Where a cabinet's removable front cover meets its fixed side panel, edge to edge, this part carries the cover's screws from behind so that the cover comes off from outside. Four M5 × 8 screws pass through the 1.5 mm cover 9 mm in front of the seam, at 126, 380, 638 and 898 mm above the floor; the panel begins at the seam and at 131 mm height, the cover's lower edge is at 117 mm and the roof's underside at 918 mm. The left and right seams each need one, 600 a year, and the screws are undone at every service.

Screws that are undone often need real thread. In the 1.5 mm sheet an M5 would find under two turns; a 6.35 mm S235 strip gives almost eight, and an 8 mm screw just fills it.

The strip is 40 mm wide and straddles the seam: 20 mm lies behind the panel, for plug welds, and 20 mm stands out behind the cover. The threads lie 11 mm from the free edge.

It is 795 mm long. It starts at 117 mm, below the panel, because the lowest screw sits at 126, and it ends 6 mm under the roof. The threads go right through, so the same piece serves the other side. Laser cutting gives outline and holes; tapping follows, then white paint with the panel.

CAD program (build123d, mm):

```python
"""Seam strip. z is the height above the floor; the cabinet's front lies toward -y and the seam at y = 185; x = 0 is the middle of the strip's thickness."""

from build123d import *

X = Vector(1, 0, 0)
CUT = Mode.SUBTRACT
LOW = (Align.CENTER, Align.CENTER, Align.MIN)
PANEL = 1.52
STRIP = 6.35
PITCH = {3: 0.5, 4: 0.7, 5: 0.8, 6: 1, 8: 1.25, 10: 1.5, 12: 1.75, 16: 2}
CABINET_SEAM = 185
CABINET_BOTTOM = 117
CABINET_TOP = 920
EAVES = CABINET_TOP - PANEL
SEAM_SCREW_Y = 176
SEAM_SCREW_Z = (126, 380, 638, 898)


def facing(point, way, across=None):
    """A place at point whose z looks along way."""
    return Plane(origin=point, z_dir=way, x_dir=across).location


def block(x, y, z, mode=Mode.ADD):
    """A box between limits; a single number stands for both sides of zero."""
    limits = [sorted(v) if isinstance(v, tuple) else (-v, v) for v in (x, y, z)]
    with Locations(tuple(low for low, _ in limits)):
        Box(*(high - low for low, high in limits), align=Align.MIN, mode=mode)


def rod(points, way, d, length, mode=Mode.ADD):
    """Cylinders that start at the points and run along way."""
    with Locations(*[facing(p, way) for p in points]):
        Cylinder(d / 2, length, align=LOW, mode=mode)


def drill(points, way, d, depth):
    """Holes in a face that looks along way."""
    rod(points, -way, d, depth, CUT)


def tap(points, way, m, depth, blind=True):
    """Tapped holes; a blind one is drilled on for the tap's lead."""
    drill(points, way, m, depth)
    if blind:
        drill(points, way, round(m - PITCH[m] + 0.001, 1), depth + 2.5 * PITCH[m])


def grid(x, y, z):
    """Every combination of the values; a list gives several, a number one."""
    xs, ys, zs = (v if isinstance(v, (list, tuple)) else [v] for v in (x, y, z))
    return [Vector(a, b, c) for a in xs for b in ys for c in zs]


with BuildPart() as strip:
    block(STRIP / 2, (SEAM_SCREW_Y - 11, CABINET_SEAM + 20), (CABINET_BOTTOM, EAVES - 6))
    tap(grid(STRIP / 2, SEAM_SCREW_Y, SEAM_SCREW_Z), X, 5, STRIP, blind=False)

result = strip.part
```
